Needed: the housing section round a nutrunner's torque sensor, between the steel front piece and an aluminium plate 45 mm behind it. The front face is the datum; x points to the cable side.

- Front neighbour: a 47 mm spigot, 6 mm long, with its own O-ring.
- Rear neighbour: a 58.4 mm spigot, 3 mm long, sealed at its end by a 1 mm cord.
- Inside, a gauged tube of 35 mm runs through. A 55 mm ring gear begins 32.9 mm behind the datum, must twist freely and may not creep forward.
- The gauge lead, 1.5 mm thick, leaves toward x at 19 mm through a grommet for a 6 mm hole.
- Four M6 tie screws pass at x ±33.5, y ±14.5. A 5 mm dowel at x -36 enters 6 mm at the front, and another 5 mm at the rear.
- Outline flush with the neighbours: 62 mm waist, flats square to lines 18 degrees off y, ends on an 86 mm circle.
- Motor reaction about 8 N m; oil mist; 800 a year.

This section carries only the motor's 8 N m, the tie screws' clamping and the weight of what hangs behind it, so 6061 aluminium is enough. It is turned from tube, which removes most of the bore before cutting starts.

The bore has three steps. The front 47 mm takes the spigot and leaves 6 mm round the gauged tube. It ends 0.3 mm ahead of the ring gear, and that shoulder keeps the ring from creeping forward. Behind it, 55.7 mm leaves the ring 0.35 mm all round. The last step, 58.5 mm, is 3.8 mm deep for a 3 mm spigot, and the 0.8 mm left over squeezes the 1 mm cord by a fifth.

At the waist the wall is only 1.75 mm there, so the tie holes and dowels lie in the thick ends. The 6 mm lead way goes through the thick end too, which gives the grommet its length. The flats are milled and the piece is hard anodised.

The model, in build123d:

```python
"""Transducer housing."""

from math import acos, cos, degrees, hypot, radians, sin, tan
from build123d import *

EDGE = 0.4  # lead-in on ends, shoulders and mouths
CLEAR = {2.5: 2.9, 3: 3.4, 4: 4.5, 6: 7, 8: 8.8}  # clearance holes
FRONT_L, SENSOR_L, PLATE_L, GEARBOX_L = 35, 45, 14, 67
MOTOR_FLANGE_T = 8
Z_SENSOR = -FRONT_L
Z_PLATE = Z_SENSOR - SENSOR_L
Z_GEARBOX = Z_PLATE - PLATE_L
Z_MOTOR_FLANGE = Z_GEARBOX - GEARBOX_L
WAIST_D, ENDS_D, FLAT_ANGLE = 62, 86, 18
TIE_M = 6
TIE_X = 33.5
TIE_Y = 14.5
TIES = [(sx * TIE_X, sy * TIE_Y) for sx, sy in ((1, 1), (-1, 1), (-1, -1), (1, -1))]
DOWEL_X, DOWEL_D, DOWEL_IN = 36, 5, 6  # clocking dowels, opposite the cable tube
DOWEL_HOLE = DOWEL_IN + 1
SPIGOT_D = 47
REGISTER_D = 58.5
REGISTER_DEEP = 3.8
SEAL_EDGE = 0.2
RING_ROOM_D = 55.7
END_WASHER_T = 1
Z_WASHER = Z_MOTOR_FLANGE - MOTOR_FLANGE_T + END_WASHER_T
RING_L, RING_PLAY = 100, 0.3
Z_RING = Z_WASHER + 0.1 + RING_L
Z_GAUGES = -54
LEAD_WAY_D = 6


def polar(r, angle):
    return r * cos(radians(angle)), r * sin(radians(angle))


def profile(start, *steps, bore=False, edge=EDGE, ends=(EDGE, EDGE)):
    """Corners (diameter, z) of a turned surface, from its front to its rear. A step is (diameter, z where it ends),
    with two diameters for a cone. Every corner that stands proud is chamfered; an end of 0 is left sharp."""
    way, corners, z = (-1 if bore else 1), [], start
    steps = [(*(d if isinstance(d, tuple) else (d, d)), end) for d, end in steps]
    for k, (front, rear, end) in enumerate(steps):
        before = ends[0] if k == 0 else min(edge, way * (front - steps[k - 1][1]) / 2) * (z - end > 2 * edge)
        after = ends[1] if k == len(steps) - 1 else min(edge, way * (rear - steps[k + 1][0]) / 2)
        corners += [(front - 2 * way * before, z), (front, z - before)] if before > 0.09 else [(front, z)]
        corners += [(rear, end + after), (rear - 2 * way * after, end)] if after > 0.09 else [(rear, end)]
        z = end
    return [c for k, c in enumerate(corners) if k == 0 or hypot(c[0] - corners[k - 1][0], c[1] - corners[k - 1][1]) > 1e-6]


def half(corners, plane=Plane.XZ):
    """The half section between a profile and the axis."""
    with BuildSketch(plane) as sketch:
        with BuildLine():
            Polyline((0, corners[0][1]), *[(d / 2, z) for d, z in corners], (0, corners[-1][1]), close=True)
        make_face()
    return sketch.sketch


def stack_corners(ends_d=ENDS_D):
    """One side of the stack: the flats' outer ends and the points where they leave the round waist."""
    corner = 90 - FLAT_ANGLE - degrees(acos(WAIST_D / ends_d))
    return [polar(ends_d / 2, corner), polar(WAIST_D / 2, 90 - FLAT_ANGLE), polar(WAIST_D / 2, 90 + FLAT_ANGLE), polar(ends_d / 2, 180 - corner)]


def stack_outline():
    """The four flats and the waist, reaching past the turned ends."""
    a, b, c, d = stack_corners(ENDS_D + 20)
    with BuildSketch() as sketch:
        with BuildLine():
            Polyline((a[0], 0), a, b)
            ThreePointArc(b, (0, WAIST_D / 2), c)
            Polyline(c, d, (d[0], 0))
            mirror(about=Plane.XZ)
        make_face()
    return sketch.sketch


def holes(plane, spots, d, depth, point=False):
    """Holes into the face that `plane` lies in; point: they end in a drill's cone."""
    corners = [(0, 0), (d / 2, 0), (d / 2, -depth), (0, -depth - point * d / 2 * tan(radians(20)))]
    hole = Solid.revolve(Face(Wire.make_polygon([(r, 0, z) for r, z in corners])), 360, Axis.Z)
    return [plane.location * Pos(*spot) * hole for spot in spots]


def front_face(z):
    return Plane.XY.offset(z)


def rear_face(z):
    return Plane((0, 0, z), x_dir=(1, 0, 0), z_dir=(0, 0, -1))


def side_face(r, z=0, angle=0):
    """A plane square to a radius; its x runs round the axis and its y along it."""
    return Plane((*polar(r, angle), z), x_dir=(*polar(1, angle + 90), 0), z_dir=(*polar(1, angle), 0))


CLOCKING = [(-DOWEL_X, 0)]
SENSOR_OUTSIDE = profile(0, (ENDS_D, -SENSOR_L))
SENSOR_BORE = profile(0, (SPIGOT_D, Z_RING + RING_PLAY - Z_SENSOR), (RING_ROOM_D, REGISTER_DEEP - SENSOR_L), (REGISTER_D, -SENSOR_L), bore=True, edge=SEAL_EDGE, ends=(1, EDGE))

with BuildPart() as part:
    revolve(half(SENSOR_OUTSIDE))
    extrude(stack_outline(), SENSOR_L, dir=(0, 0, -1), mode=Mode.INTERSECT)
    revolve(half(SENSOR_BORE), mode=Mode.SUBTRACT)
    add(holes(front_face(0), TIES, CLEAR[TIE_M], SENSOR_L), mode=Mode.SUBTRACT)
    for face in (front_face(0), rear_face(-SENSOR_L)):
        add(holes(face, CLOCKING, DOWEL_D, DOWEL_HOLE, point=True), mode=Mode.SUBTRACT)
    add(holes(side_face(ENDS_D / 2, Z_GAUGES - Z_SENSOR), [(0, 0)], LEAD_WAY_D, ENDS_D / 2), mode=Mode.SUBTRACT)

result = part.part
```
